Three identical gearboxes move a toy robot's arm; this part closes one and shares its tube joint. Origin: the output axis at the driven face. z runs into the gearbox, x along the tube.

The other half ends at z 32, radius 32, with 4.2 x 1.5 mm noses (1.6 mm pilot holes) at (−6.6, 26.5) and (−8.9, −25.8).

Axes along z: a tail bush, 18.8 mm outside, 1 degree taper, z 36–40.5; 3 mm pins ending at z 41.2 at (16.3, −10.7) and (19.4, 1.75), gears on them up to z 34, up to 180 N on a pin's end.

Axes along x at y 14, z 32: a motor, x 32–62.5, 24.2 mm can, 18.3 across flats; a tube, 37.6 mm inside, 40 outside, starting at x 41.3, with a 4 mm locking peg through it at x 52. The joint bends with up to 7.4 N m.

Wires with 7.8 x 4.5 mm plugs pass from bush to tube. 60,000 a year.

Splitting the box through the motor and tube axis makes this a half shell that draws straight off its core, so it is moulded in ABS, mostly 1.6 mm thick. One shape serves all three joints.

The tube slides over a 37.4 mm spigot, 27 mm long, of which this part is one half; once clamped, the tube holds the halves together there. Over that length 7.4 N m is a couple of roughly 270 N. A 4.2 mm hole takes the locking peg.

Inside, bosses reach down to z 34.3 to hold the pin ends, and thin webs tie them to each other, to the bush's seat and to the wall, so that 180 N doesn't bend them. The seat is an open ring, and its gap faces the tube to let the wires out. The roof's inner face lies at z 50.6, about 10 mm beyond the bush, which gives the plugs room to turn. Both screws sit in wells over the noses.

CAD program (build123d, mm):

```python
"""Joint cap."""

from math import acos, asin, atan2, cos, degrees, inf, radians, sin, sqrt, tan
from build123d import *

WALL = 1.6
DRAFT = 1
RIB_DRAFT = 0.55
ROOT_R = WALL / 4
SMALL = dict(d=2.2, head=4.2, high=1.8, hole=2.5, pilot=1.6, well=5.0, boss=5.0)
SEAT = 1.8  # plastic under a screw's head
TUBE_OFFSET = 14  # a tube runs beside its drum's axis, in line with the motor
DRUM_R, DRUM_L, DRUM_SPLIT = 32, 53, 32
TUBE_D, TUBE_WALL = 40, 1.2
SOCKET_R, SOCKET_END, SPIGOT_L = 20.8, 41, 27
SPIGOT_R = TUBE_D / 2 - TUBE_WALL - 0.1
PEG_D = 4
PEG_AT = 11  # from a socket's shoulder
WORM_M = 0.5
WORM_R = 3.25
WORM_TEETH = 36
WORM_CENTRES = WORM_R + WORM_M * WORM_TEETH / 2
PIN_D, PIN_L, PIN_CIRCLE, PIN_CENTRES, PIN_FOOT = 3, 40, 19.5, 12.8, 1.2
WORM_WHEEL_Z = (22.1, 30.0, 34.0)
TAIL_Z = (36, 40.5)
TAIL_BUSH_D = 18.8
MOTOR_D = 24.2
MOTOR_FLATS = 18.3
MOTOR_L = 30.5
WORM_REACH = 12.6  # from the motor's face to the middle of its worm


def polar(r, angle, about=(0, 0)):
    return about[0] + r * cos(radians(angle)), about[1] + r * sin(radians(angle))


def mirrored(points):
    """A whole outline from its half above y = 0."""
    return [*points, *[(p[0], -p[1], *p[2:]) for p in reversed(points) if p[1]]]


def filled(edges):
    face = Face(Wire(edges))
    return face if face.normal_at().Z > 0 else -face


def outline(points):
    """A polygon; a third number rounds that corner."""
    corners = []
    for before, here, after in zip([points[-1], *points], points, [*points[1:], points[0]]):
        p = Vector(*here[:2])
        if len(here) < 3 or not here[2]:
            corners.append([p])
            continue
        a, b = (Vector(*before[:2]) - p).normalized(), (Vector(*after[:2]) - p).normalized()
        half = acos(a.dot(b)) / 2
        corners.append([p + a * (here[2] / tan(half)), p + (a + b).normalized() * (here[2] / sin(half) - here[2]), p + b * (here[2] / tan(half))])
    edges = []
    for corner, following in zip(corners, [*corners[1:], corners[0]]):
        edges += [Edge.make_three_point_arc(*corner)] if len(corner) == 3 else []
        edges += [Edge.make_line(corner[-1], following[0])] if (corner[-1] - following[0]).length > 1e-6 else []
    return filled(edges)


def arcs(points):
    """A closed chain of arcs through start, middle, end, middle, end and so on; None for a middle gives a line."""
    ends = [*points[2::2], points[0]]
    return filled([Edge.make_three_point_arc(a, m, b) if m else Edge.make_line(a, b) for a, m, b in zip(points[::2], points[1::2], ends)])


def rect(x0, x1, y0, y1, r=0):
    return outline([(x0, y0, r), (x1, y0, r), (x1, y1, r), (x0, y1, r)])


def disc(d, at=(0, 0)):
    return Pos(*at) * Rot(Z=37) * Face(Wire.make_circle(d / 2))


def discs(d, places):
    return [disc(d, at) for at in places]


def strip(a, b, width):
    way = degrees(atan2(b[1] - a[1], b[0] - a[0]))
    return outline([polar(width / 2, way + turn, end) for end, turn in ((a, 90), (a, -90), (b, -90), (b, 90))])


def sector(r0, r1, a0, a1):
    middle = (a0 + a1) / 2
    return arcs([polar(r1, a0), polar(r1, middle), polar(r1, a1), None, polar(r0, a1), polar(r0, middle), polar(r0, a0), None])


def prism(face, z0, z1, draft=RIB_DRAFT, on=Plane.XY):
    """The sketch at z0, drawn to z1 and narrowing on the way by its draft."""
    solid = Solid.extrude(Pos(Z=z0) * face, (0, 0, z1 - z0))
    if draft:
        sides = [f for f in solid.faces() if abs(f.normal_at().Z) < 0.5]
        solid = solid.draft(sides, Plane((0, 0, z0), z_dir=(0, 0, z1 - z0)), draft)
    return on.location * solid


def boss(faces, z0, z1, draft=RIB_DRAFT, on=Plane.XY, mode=Mode.ADD):
    add([prism(f, z0, z1, draft, on) for f in (faces if isinstance(faces, list) else [faces])], mode=mode)


def pocket(faces, z0, z1, draft=RIB_DRAFT, on=Plane.XY):
    boss(faces, z0, z1, draft, on, Mode.SUBTRACT)


def rib(faces, tip, root, on=Plane.XY):
    """Inside a room that is being cut: what is left standing, drawn at its tip."""
    pocket(faces, tip, root, -RIB_DRAFT, on)


def hole(d, places, z0, z1, on=Plane.XY):
    """Of that diameter at z0; a deep one widens toward z1, so that its core pin draws."""
    pocket(discs(d, places), z0, z1, -RIB_DRAFT * (abs(z1 - z0) > 5.5), on)


def inside_corners(shape, r):
    """The edges at which two faces meet in a hollow of 30 degrees or more, and are both wide enough for that radius; each with the way that it opens."""
    sides, corners = {}, []
    for face in shape.faces():
        for edge in face.edges():
            sides.setdefault(edge, []).append(face)
    for edge, faces in sides.items():
        at, along = edge @ 0.5, edge % 0.5
        first, last = (face.normal_at(at) for face in (faces[0], faces[-1]))
        if first.cross(last).dot(along) < -0.5 and all(face.distance_to(at + way * 2 * r) < 0.9 * r for face, way in zip(faces, (first.cross(along), along.cross(last)))):
            corners.append((edge, first + last))
    return corners


def cove(part, r, x=(-inf, inf), y=(-inf, inf), z=(-inf, inf), opening=0):
    """Rounds the inside corners that lie wholly within these spans. opening: 1 or -1 takes only those that open up or down."""
    within = lambda box: all(min(span) - 0.01 < low and high < max(span) + 0.01 for low, high, span in zip(box.min, box.max, (x, y, z)))
    fillet([edge for edge, way in inside_corners(part.part, r) if way.Z * opening >= 0 and within(edge.bounding_box())], r)


def turned(profile, on=Plane.XY, mode=Mode.ADD):
    """Revolves a profile of (radius, height, corner radius) about the plane's z."""
    revolve(on.location * Rot(Z=37) * Rot(X=90) * outline(profile), Axis(on.origin, on.z_dir), mode=mode)


def along_x(y=0, z=0, x=0):
    """Sketch coordinates are (y, z)."""
    return Plane((x, y, z), x_dir=(0, 1, 0), z_dir=(1, 0, 0))


def screw_wells(screw, places, foot, top):
    """Inside a room that is being cut: the tubes round screw wells, from the face that they stand on to the shell."""
    rib(discs(screw["well"] + 2.4, places), foot, top)


def cut_wells(screw, places, foot, top):
    way = 1 if top > foot else -1
    pocket(discs(screw["well"], places), foot + way * SEAT, top, -RIB_DRAFT)
    hole(screw["hole"], places, foot - way, foot + way * (SEAT + 1))


DRUM_SCREWS = [polar(27.3, 104), polar(27.3, 251)]
NOSE_D, NOSE_H = 4.2, 1.5  # the tips of the screw bosses, which set the cap on the drum


def gear_pins(offset):
    """The slow gear's pin and the worm wheel's pin, for a motor that lies this far beside the joint's axis."""
    second = degrees(asin((offset - WORM_CENTRES) / PIN_CIRCLE))
    return polar(PIN_CIRCLE, second - 2 * degrees(asin(PIN_CENTRES / 2 / PIN_CIRCLE))), polar(PIN_CIRCLE, second)


def motor_section(play=0.0):
    r, flat = MOTOR_D / 2 + play, MOTOR_FLATS / 2 + play
    x = sqrt(r * r - flat * flat)
    return arcs([(x, -flat), (r, 0), (x, flat), None, (-x, flat), (-r, 0), (-x, -flat), None])


def socket(offset, split, shoulder, start, wall=0.0):
    """The socket and the spigot that the tube slides onto, or with a wall the room in them."""
    end = shoulder + SPIGOT_L
    tail = [(SOCKET_R - wall, shoulder - wall), (SPIGOT_R - wall, shoulder + 0.2 - wall)]
    tail += [(SPIGOT_R - wall, end + 1), (0, end + 1)] if wall else [(SPIGOT_R, end - 0.8), (SPIGOT_R - 0.5, end), (0, end + 0.5)]
    turned([(0, start[0][1] + wall), *[(r - wall, x + wall * (k == 0)) for k, (r, x) in enumerate(start)], *tail], along_x(offset, split))


DRUM_SOCKET = [(13, -12), (18.2, 2), (SOCKET_R, 22)]


def gearbox_roof(offset):
    """Inside the room of a cap: pin bosses, the tail bush's seat with a gap for the loom, the webs that brace them, screw wells and the motor's keepers."""
    first, second = gear_pins(offset)
    face = second[0] + WORM_REACH
    rib(discs(5, (first, second)), WORM_WHEEL_Z[2] + 0.3, DRUM_L + 1)
    seat = TAIL_BUSH_D / 2
    rib(sector(seat - 0.6, seat + 1.4, 75, 355), TAIL_Z[0], DRUM_L + 1)
    on_seat = lambda pin: polar(seat + 0.8, min(degrees(atan2(pin[1], pin[0])), -20))
    webs = [(first, second), (on_seat(first), (1.7 * first[0], 1.7 * first[1])), (on_seat(second), second), *[(polar(seat + 0.8, a), polar(DRUM_R, a)) for a in (82, 170)]]
    rib([strip(a, b, 1) for a, b in webs], TAIL_Z[0] + 0.5, DRUM_L + 1)
    screw_wells(SMALL, DRUM_SCREWS, DRUM_SPLIT - 1, DRUM_L + 1)
    rib([rect(face + a, face + a + 1.2, offset + side * 6, offset + side * 24) for a in (3, 23) for side in (-1, 1)], DRUM_SPLIT - 1, DRUM_L + 2)
    boss(motor_section(0.03), face - 0.05, face + MOTOR_L + 0.05, 0, along_x(offset, DRUM_SPLIT))


def gearbox_roof_holes(offset):
    pocket(disc(TAIL_BUSH_D + 0.04), *TAIL_Z, DRAFT)
    hole(PIN_D + 0.02, gear_pins(offset), PIN_FOOT + PIN_L + 0.3, WORM_WHEEL_Z[2])
    hole(NOSE_D + 0.1, DRUM_SCREWS, DRUM_SPLIT - 1, DRUM_SPLIT + NOSE_H)
    cut_wells(SMALL, DRUM_SCREWS, DRUM_SPLIT + NOSE_H, DRUM_L + 3)


top = DRUM_L - 1
with BuildPart() as part:
    turned([(0, DRUM_SPLIT - 1), (DRUM_R, DRUM_SPLIT - 1), (DRUM_R - 0.3, 42, 14), (28.6, top, 4.5), (0, top)])
    socket(TUBE_OFFSET, DRUM_SPLIT, SOCKET_END, DRUM_SOCKET)
    boss(outline(mirrored([(23, 0, 24), (14, 19.3, 4), (-13, 19.8, 3), (-22, 0, 8)])), DRUM_L + 0.3, top - 1.2, -20)  # the shield
    with BuildPart(mode=Mode.SUBTRACT):
        turned([(0, DRUM_SPLIT - 0.5), (DRUM_R - WALL, DRUM_SPLIT - 0.5), (DRUM_R - 0.3 - WALL, 41.8, 12), (27.4, top - 1.4, 3.5), (0, top - 1.4)])
        socket(TUBE_OFFSET, DRUM_SPLIT, SOCKET_END, DRUM_SOCKET, WALL)
        gearbox_roof(TUBE_OFFSET)
    split(bisect_by=Plane.XY.offset(DRUM_SPLIT), keep=Keep.TOP)
    cove(part, ROOT_R, x=(DRUM_R, inf), opening=-1)
    gearbox_roof_holes(TUBE_OFFSET)
    cove(part, 0.5, y=(-20, 20), z=(top - 1.4, top - 1.4))
    pocket(disc(PEG_D + 0.2, (SOCKET_END + PEG_AT, TUBE_OFFSET)), DRUM_SPLIT + 15, DRUM_L + 2, 0)

result = part.part
```
